- Under a drone's nose, a camera pod must tilt from level to straight down. This part carries the pod and its servo.
- Datum: tilt axis along x, y rearward, z up.
- Pod: 20 mm wide, with 6 mm trunnions reaching x ±11.9. Behind and above the axis it sweeps a 9.6 mm radius.
- Servo: x 12.1 to 24.5, y -3.1 to 3.1, z -3.1 to 10.4, its shaft on the tilt axis.
- Deck above, underside at z 12.3 and 1.2 mm thick. It has 1.6 mm holes at (±14.2, 7.8) for 1.4 x 4 mm screws.
- Tongues from the deck reach down to z 3.1 over both trunnions, and to the servo's top.
- The body's bow stands at y 12. The ground is at z -22.
- The camera's flat lead, 6.6 mm wide, runs from the middle of the pod's back to a slot in the bow at z 3.5 to 6.5, and must stay free to move as the pod tilts.
- Loads: a pod under 5 g, and 15 mN m from a stalled servo.
- 100,000 a year, used dry.

The deck's tongues already close the bearings from above, so I leave both bearings open at the top. Pod and servo then drop in together, and the ABS moulding needs no side cores.

Two hollow cheeks with 1.1 mm walls stand on either side of the pod, at least 0.4 mm from it. Each inner wall has a 6.2 mm round seat, which gives the trunnion 0.1 mm play a side, and a slot above that widens by 1° a side for release.

The servo lies in the +x cheek. Two cross ribs with 6.3 mm wide notches hold its case against turning, and their floors set its shaft on the tilt axis. The other cheek has the same outline but no such ribs.

A thin beam joins the cheeks at the top, behind the axis. Its nearest corner is 11.5 mm from the axis, outside the pod's 9.6 mm sweep. The camera's flat lead passes under it: the beam's underside is at z 7.5, 1 mm above the top of the bow's slot. Two 3.2 mm bosses take the screws from the deck.

The model, in build123d:

```python
"""Camera bracket. The origin is the drone's, not the brief's datum: the tilt axis lies at y -65, z 22."""

import math
from build123d import *

WALL = 1.2
RIB = 1.1
DRAFT = 0.6  # degrees on ribs, bosses and deep walls
LEAN = 1  # degrees on shallow walls
PLAY = 0.1  # a side, in journals and nests
SCREW_D = 1.4
SHORT_SCREW = 4
PILOT_D = 1.1
BOSS_D = 3.2
TIP_ROOM = 0.6  # under a screw's tip
DECK_Z = 34.3
SEAM = DECK_Z + WALL
TILT_Y = -65
TILT_Z = 22
TRUNNION_D = 6
SERVO_SIZE = (12.4, 6.2, 13.5)
SERVO_AXIS = 3.1
SERVO_X = 12.1
CHEEK_X, CHEEK_R, CHEEK_REAR = (10.4, 26), 5.6, -53.4
BEAM_Y, BEAM_Z = -55, 29.5
BRACKET_SCREW = (14.2, -57.2)


def tan(degrees):
    return math.tan(math.radians(degrees))


def polar(r, degrees):
    return r * math.cos(math.radians(degrees)), r * math.sin(math.radians(degrees))


def pair(*spots):
    """Each spot and its image across the middle plane."""
    return [(side * x, *rest) for x, *rest in spots for side in (1, -1)]


def rectangle(x0, x1, y0, y1, r=0):
    return [(x0, y0, r), (x1, y0, r), (x1, y1, r), (x0, y1, r)]


def centred(size, at=(0, 0), r=0):
    return rectangle(at[0] - size[0] / 2, at[0] + size[0] / 2, at[1] - size[1] / 2, at[1] + size[1] / 2, r)


def sketch(outline, z=0):
    face = Face(Wire.make_polygon([(x, y, z) for x, y, *_ in outline]))
    for x, y, *radius in outline:
        if any(radius):
            face = face.fillet_2d(radius[0], [face.vertices().sort_by_distance((x, y, z))[0]])
    return face


def prism(outline, z0, z1, lean=0):
    """The outline at z0 extruded to z1, its sides leaning in by the draft angle."""
    way = math.copysign(1, z1 - z0)
    solid = Solid.extrude(sketch(outline, z0), (0, 0, z1 - z0))
    sides = [f for f in solid.faces() if abs(f.normal_at().Z) < 0.5]
    return solid.draft(sides, Plane((0, 0, z0), z_dir=(0, 0, way)), lean) if lean else solid


def cone(at, d, z0, z1, lean=0):
    """Diameter d at z0, narrowing toward z1 by the draft angle."""
    foot, high = Plane((at[0], at[1], z0), z_dir=(0, 0, math.copysign(1, z1 - z0))), abs(z1 - z0)
    return Solid.make_cone(d / 2, d / 2 - high * tan(lean), high, foot) if lean else Solid.make_cylinder(d / 2, high, foot)


def both(solid):
    return [solid, solid.mirror(Plane.YZ)]


def holes(spots, d, z0, z1, lean=0):
    add([cone(at, d, z0, z1, lean) for at in spots], mode=Mode.SUBTRACT)


def pilots(spots, mouth, floor):
    """Holes for thread-forming screws, with a lead-in."""
    holes(spots, PILOT_D, mouth, floor)
    holes(spots, SCREW_D + PLAY, mouth, mouth + math.copysign(0.25, floor - mouth), 45)


def cheek(depth):
    """One side housing of the camera bracket, or what lies depth inside it."""
    r, top = CHEEK_R - depth, DECK_Z
    knee = polar(r, -30)
    rear = CHEEK_REAR - depth
    slope_top = (rear, TILT_Z + knee[1] + (rear - TILT_Y - knee[0]) * tan(60))
    front = [(TILT_Y - r, TILT_Z), (TILT_Y - r - 0.2, top), (rear + 0.05, top), slope_top, (TILT_Y + knee[0], TILT_Z + knee[1])]
    edges = [*Wire.make_polygon([(0, y, z) for y, z in front], close=False).edges(), Edge.make_three_point_arc((0, *front[-1]), (0, TILT_Y, TILT_Z - r), (0, *front[0]))]
    sides = prism(rectangle(CHEEK_X[0] + depth, CHEEK_X[1] - depth, TILT_Y - 20, TILT_Y + 20), top, TILT_Z - CHEEK_R - 1, DRAFT)
    return (Solid.extrude(Face(Wire(edges)), (CHEEK_X[1] + 1, 0, 0)) & sides).solid()


def trunnion_slots():
    """The two bearings of the pod, open at the top."""
    reach = CHEEK_X[0] + WALL + 0.3
    seat = Solid.make_cylinder(TRUNNION_D / 2 + PLAY, 2 * reach, Plane((-reach, TILT_Y, TILT_Z), z_dir=(1, 0, 0)))
    return seat.fuse(prism(centred((2 * reach, TRUNNION_D + 2 * PLAY), (0, TILT_Y)), TILT_Z, DECK_Z, -LEAN))


seat = TILT_Z - SERVO_AXIS
with BuildPart() as room:
    add(both(cheek(WALL - PLAY)))
    holes(pair(BRACKET_SCREW), BOSS_D, DECK_Z, TILT_Z - CHEEK_R, -DRAFT)
    for x in (SERVO_X + 2, SERVO_X + SERVO_SIZE[0] - 2):  # cradles of the servo
        cradle = prism(rectangle(x - RIB / 2, x + RIB / 2, TILT_Y - 8, BRACKET_SCREW[1] - 1), TILT_Z + 7, TILT_Z - CHEEK_R, -DRAFT)
        add(cradle.cut(prism(centred((4, SERVO_SIZE[1] + PLAY), (x, TILT_Y)), seat, DECK_Z, -DRAFT)), mode=Mode.SUBTRACT)
with BuildPart() as bracket:
    add(both(cheek(0)))
    add(prism(rectangle(-CHEEK_X[0] - 0.6, CHEEK_X[0] + 0.6, BEAM_Y - WALL - PLAY, BEAM_Y), DECK_Z, BEAM_Z, DRAFT))
    add(room.part, mode=Mode.SUBTRACT)
    add(trunnion_slots(), mode=Mode.SUBTRACT)
    pilots(pair(BRACKET_SCREW), DECK_Z, SEAM - SHORT_SCREW - TIP_ROOM)

result = bracket.part
```
